The floor frame of a palletizing station steps outward behind each pallet. This member makes the step.

Measured from the station's centreline, it starts at a lengthwise rail whose outer face is at 420 mm and ends at a short lengthwise member whose outer face is at 790 mm. The first leads forward from it, the second rearward. Both are hollow, 60 mm wide and 120 mm high, from 45 to 165 mm above the floor. A deck plate lies on top.

The pallet is pushed against our member's front face. A tie 60 mm wide meets its rear face in line with the lengthwise rail.

A pallet stop beyond the outer end brings 500 N downward, 1740 mm from the centreline. Expect knocks from pallet trucks. The frame is welded and stands indoors. We need 400 a year.

Both neighbours are 60 x 120 mm hollow sections, so the same section carries the frame round its step without a change of height. It is sawn from S235 tube; at 400 a year nothing needs tooling.

The corners turn opposite ways, so the two 45° mitres are parallel. Front and rear faces are each 370 mm long, shifted by 60 mm. Mitres leave no open tube end toward the pallet and give a weld seam all round. They also leave the tubes joined inside, so this rail vents through the bolt holes in the frame's rear rail and needs no vent hole of its own.

The wall is 3 mm. If this rail alone carries the stop's load, the moment at the lengthwise rail is 500 N x 1.32 m = 660 N m. With a section modulus of about 32 cm³ that is some 20 MPa, far below the steel's 235 MPa yield.

CAD program (CadQuery, mm):

```python
"""Wing rail."""

from math import radians, tan
import cadquery as cq

BASE_HALF = 420
WING_HALF = 790
RAIL_W, RAIL_H, RAIL_WALL = 60, 120, 3


def box_tube(w, h, wall, length, mitres=(0, 0)):
    """Hollow section along x about its middle, w along y; a mitre lengthens the +y side at its end."""
    stock = length + 2 * w
    bore = cq.Workplane("XY").box(stock, w - 2 * wall, h - 2 * wall).edges("|X").fillet(0.5 * wall)
    tube = cq.Workplane("XY").box(stock, w, h).edges("|X").fillet(1.5 * wall).cut(bore)
    left, right = (w * tan(radians(mitre)) for mitre in mitres)
    plan = (
        cq.Workplane("XY")
        .polyline([
            (-length / 2 + left, -w),
            (length / 2 - right, -w),
            (length / 2 + right, w),
            (-length / 2 - left, w),
        ])
        .close()
        .extrude(h, both=True)
    )
    return tube.intersect(plan)


# length on the centre line, mitres
result = box_tube(RAIL_W, RAIL_H, RAIL_WALL, WING_HALF - BASE_HALF, (-45, 45))
```
